One of two opposed soft fingers that pick fruit and sweets, worked by air alone. Datum: underside of its clamp frame, middle of the root; the partner lies toward +y (mm).
- Root: held by a 2 mm frame with a 16.2 mm square hole, under a seat 21 mm square and 2.5 deep. A spigot 11.8 mm square reaches down to the datum.
- Vented, its contact face stands 35 mm down and about 12 mm off the middle of the root, on the side away from the partner.
- At +110 kPa the tip should travel at least 13 mm inward, and press 1 N after 3 mm. At -70 kPa it should open.
- It stands 120 kPa.
- Up to 300 cycles a minute, three million wanted.
- It touches unwrapped food.
- 600 a year; users fit replacements by hand.

The finger is spring, hinge and cylinder at once, so it is one shell of food-grade silicone at 50 Shore A, moulded over a core.

To curl toward the partner, the back must lengthen while the gripping wall doesn't. The back is folded, with a chamber in each of three folds and narrow waists between them; the gripping wall is thick and the tip solid. Flat cheeks would tie the back to the front, so two valleys, 2.7 mm wide with walls of 1.3 mm, run on round them. I estimate about 16 mm of travel at 110 kPa and 1.5 N after 3 mm, both to be tested, as is the life.

The root has a flange 3 mm thick, which the 2.5 mm seat squeezes by a sixth, on a 16 mm neck with a 12 mm mouth. A 0.4 mm radius under the flange spares the rubber at the frame's edge. The core leaves through that mouth, so the grade must resist tearing.

The part in FreeCAD (millimetres):

```python
"""Bellows finger."""

import math

import FreeCAD as App
import Part
from FreeCAD import Vector

RIGHT = Vector(1, 0, 0)
YZ = App.Placement(Vector(0, 0, 0), App.Rotation(Vector(1, 1, 1), 120))
XZ = App.Placement(Vector(0, 0, 0), App.Rotation(Vector(1, 0, 0), 90))
MOUTH, NECK, FLANGE = (12, 2), (16, 4), (19.6, 5.8)
SPIGOT_L = 2  # the spigot runs on into the neck, and leaves the flange a gap of only 2.2 to escape by
FLANGE_T = 3
NECK_EDGE = 0.4  # radius under the flange, and chamfer on both rims of the clamp frame's hole
RUBBER_R, PALM_R = 0.45, 0.8  # outer edges; inner corners along the gripping wall
FRAME_T = 2
FINGER_W, FINGER_TAPER, FINGER_L = 18, 3.5, 39
FINGER_BACK = [(-9, 0, 0), (-9, -3.3, 2.5), (-15.6, -5.5, 1.2), (-10.4, -10.2, 1.2), (-17, -12.4, 2), (-17, -16.2, 1), (-15.4, -18, 0.5),
               (-20, -18.3, 0.6), (-20.2, -19.8, 0.5), (-19.6, -20.7, 0.5), (-23.6, -22.6, 2), (-23.6, -26, 1.5), (-19.6, -27, 3)]
FINGER_PALM = [(-18.7, -FINGER_L, 2), (-13, -38, 1.5), (-12.4, -34.8, 1), (4.6, -20, 2.5), (-1.8, -14.8, 1), (10, -14.6, 3), (19.5, -5, 2), (19.5, 0, 0)]
FOLD_PLANE = App.Placement(Vector(0, 0, -15), App.Rotation(Vector(1, 0, 0), -22)
                           * App.Rotation(Vector(0, 0, 1), 180))  # of the upper valley; y runs from the palm to the back
VALLEY_W, VALLEY_PITCH, VALLEY_HALF, VALLEY_R, VALLEY_WALL = 2.7, 8.5, 4.2, 3.9, 1.3
VALLEYS = [(0, 0, 9), (-VALLEY_PITCH, 3.5, 10.5)]  # level, where it runs out toward the palm, its floor on the back
CHAMBER_STEP = VALLEY_W / 2 + VALLEY_WALL
CHAMBERS = [(CHAMBER_STEP, CHAMBER_STEP + 2.3, 6.1, 14.3), (CHAMBER_STEP - VALLEY_PITCH, -CHAMBER_STEP, 6.2, 13.9),
            (-VALLEY_PITCH - CHAMBER_STEP - 3.4, -VALLEY_PITCH - CHAMBER_STEP, 5.5, 14.9)]  # bottom, top, half width, back
CHAMBER_R, CHAMBER_CREST, CHAMBER_ROOT = 2, 1.1, 1.6
PALM_PLANE = App.Placement(Vector(0, -2.2, -14.2), App.Rotation(Vector(1, 0, 0), 55))  # inside of the gripping wall
THROAT, THROAT_HALF = [(-5.5, 2, 0), (-5.5, -9.6, 0), (-0.8, -11.2, 0), (5.5, -11.2, 0), (5.5, 2, 0)], 5.2  # from the mouth to the first chamber
FINGER_PANELS = [([(-8.5, -10.8, 1), (1.8, -19.7, 1.2), (-16.8, -35.6, 1), (-19.3, -23.5, 3)], 0.4),
                 ([(-0.9, -18.2, 0.5), (0.7, -19.6, 0.5), (-15.7, -33.8, 0.5), (-16.4, -31.8, 0.5)], 1.1),
                 ([(-7.8, -0.8, 0.6), (17, -0.8, 0.8), (17, -3.8, 1), (8.3, -12.2, 2), (-4.3, -12.2, 1)], 0.5),
                 ([(-6.3, -3.3, 0.6), (5, -3.3, 0.6), (4, -7.2, 1), (-0.8, -11.4, 0.6), (-3.8, -11.4, 0.6)], 0.9),
                 ([(8.5, -1.6, 1), (16.2, -1.6, 0.6), (16.2, -3.5, 0.6), (11, -8.4, 1), (8.5, -6, 1)], 6.5)]  # outline, depth
TIP_STEP = [(4.8, -41, 0), (4.8, -36.8, 0.8), (10, -36, 0), (10, -41, 0)]  # (x, z): the tip narrows
FORK_DEPTH = 12


def outline(corners, plane=App.Placement()):
    """A face through corners (u, v, radius)."""
    points = [Vector(u, v, 0) for u, v, _ in corners]
    bends = []
    for i, (_, _, radius) in enumerate(corners):
        point = points[i]
        if not radius:
            bends.append((point, None, point))
            continue
        before = (points[i - 1] - point).normalize()
        after = (points[(i + 1) % len(points)] - point).normalize()
        half = before.getAngle(after) / 2
        reach = radius / math.tan(half)
        middle = point + (before + after).normalize() * (radius / math.sin(half) - radius)
        bends.append((point + before * reach, middle, point + after * reach))
    edges = []
    for (start, middle, end), following in zip(bends, bends[1:] + bends[:1]):
        if middle is not None:
            edges.append(Part.Arc(start, middle, end).toShape())
        edges.append(Part.LineSegment(end, following[0]).toShape())
    return Part.Face(Part.Wire(edges)).transformed(plane.toMatrix())


def both_sides(half):
    return half + [(-u, v, radius) for u, v, radius in reversed(half)]


def oblong(width, height, radius, u=0, v=0):
    return [(u + a * width / 2, v + b * height / 2, radius) for a, b in ((-1, -1), (1, -1), (1, 1), (-1, 1))]


def square(size):
    return oblong(size[0], *size)


def half_space(plane):
    """A block that fills the room above a plane."""
    return Part.makeBox(200, 200, 100, Vector(-100, -100, 0)).transformed(plane.toMatrix())


def rim(part, way):
    """The outer edges of the face that lies furthest that way."""
    return max(part.Faces, key=lambda face: face.CenterOfMass.dot(way)).OuterWire.Edges


def inner_rims(part):
    """The inner edges of a part's level faces."""
    level = [face for face in part.Faces if isinstance(face.Surface, Part.Plane) and abs(face.Surface.Axis.z) > 0.9999]
    return [edge for face in level for wire in face.Wires if not wire.isSame(face.OuterWire) for edge in wire.Edges]


def finger_root(length):
    """The neck that passes the clamp frame, with its flange."""
    root = outline(square(NECK)).extrude(Vector(0, 0, length))
    flange = outline(square(FLANGE)).translated(Vector(0, 0, length)).extrude(Vector(0, 0, FLANGE_T))
    root = root.fuse(flange).removeSplitter()
    return root.makeFillet(NECK_EDGE, inner_rims(root))


def finger_section(half, back, radius, level, front=-3 * FORK_DEPTH):
    """A finger's section: round at the back, and running on past the gripping face."""
    return outline(both_sides([(half, front, radius), (half, back, radius)])).translated(Vector(0, 0, level))


def folded(folds, waists, crest, root):
    """Rounded folds, blended into the waists between them; each is (bottom, top, half width, back, radius)."""
    parts = []
    for bottom, top, *sizes in folds:
        fold = finger_section(*sizes, bottom, -4 * FORK_DEPTH).extrude(Vector(0, 0, top - bottom))
        parts.append(fold.makeFillet(crest, [edge for edge in fold.Edges if edge.BoundBox.ZLength < 0.01]))
    for bottom, top, *sizes in waists:
        parts.append(finger_section(*sizes, bottom).extrude(Vector(0, 0, top - bottom)))
    stack = parts[0].multiFuse(parts[1:]).removeSplitter()
    return stack.makeFillet(root, inner_rims(stack))


def finger_cheek(inset):
    """The plane of the bellows finger's right side, or one that far under it."""
    return App.Placement(Vector(FINGER_W / 2 - inset, 0, 0), App.Rotation(Vector(0, 1, 0), FINGER_TAPER) * YZ.Rotation)


def valley(level, palm, back):
    """The room that one valley takes round the cheeks and the back."""
    out = palm - FINGER_W / 4
    waist = both_sides([(FINGER_W / 2 + 4, -FINGER_W, 2), (FINGER_W / 2 + 4, out, 2), (VALLEY_HALF, palm, 2), (VALLEY_HALF, back, VALLEY_R)])
    groove = Part.makeBox(2 * FINGER_W, 3 * FINGER_W, VALLEY_W, Vector(-FINGER_W, -1.5 * FINGER_W, level - VALLEY_W / 2))
    groove = groove.cut(outline(waist).translated(Vector(0, 0, level - VALLEY_W)).extrude(Vector(0, 0, 2 * VALLEY_W)))
    groove = groove.makeFillet(VALLEY_W / 2 - 0.1, inner_rims(groove))
    return groove.transformed(FOLD_PLANE.toMatrix())


def bellows_form():
    """The bellows finger's outside, below its shoulder."""
    form = outline(FINGER_BACK + FINGER_PALM, YZ).extrude(RIGHT * FINGER_W)
    form = form.cut(half_space(finger_cheek(0)))
    form = form.makeFillet(RUBBER_R, sorted(rim(form, RIGHT), key=lambda edge: edge.CenterOfMass.z)[:-1])
    for corners, depth in FINGER_PANELS:
        form = form.cut(outline(corners, finger_cheek(depth)).extrude(RIGHT * FINGER_W))
    form = form.cut(outline(TIP_STEP, XZ).translated(Vector(0, -FINGER_L, 0)).extrude(Vector(0, 2 * FINGER_L, 0)))
    form = form.fuse(form.mirror(Vector(0, 0, 0), RIGHT)).removeSplitter()
    for sizes in VALLEYS:
        form = form.cut(valley(*sizes))
    return form


def bellows_room():
    """Its air space: a chamber in each of three folds, with narrow waists between them."""
    waists = [(level - CHAMBER_STEP, level + CHAMBER_STEP, VALLEY_HALF - VALLEY_WALL, back - VALLEY_WALL, VALLEY_R - VALLEY_WALL)
              for level, _, back in VALLEYS]
    throat = outline(THROAT, YZ).translated(RIGHT * -THROAT_HALF).extrude(RIGHT * (2 * THROAT_HALF))
    throat = throat.makeFillet(CHAMBER_ROOT, throat.Edges)
    room = folded([(*chamber, CHAMBER_R) for chamber in CHAMBERS], waists, CHAMBER_CREST, CHAMBER_ROOT)
    room = room.transformed(FOLD_PLANE.toMatrix()).common(half_space(PALM_PLANE))
    room = room.makeFillet(PALM_R, rim(room, PALM_PLANE.Rotation.multVec(Vector(0, 0, -1))))
    mouth = outline(square(MOUTH)).translated(Vector(0, 0, FRAME_T + FLANGE_T)).extrude(Vector(0, 0, -FLANGE_T - SPIGOT_L - 1))
    return room.fuse(throat).fuse(mouth).removeSplitter()


form = bellows_form()
room = bellows_room()
neck = FRAME_T

finger = form.fuse(finger_root(neck)).removeSplitter()
finger = finger.cut(room).removeSplitter()

result = finger
Part.show(result)
```
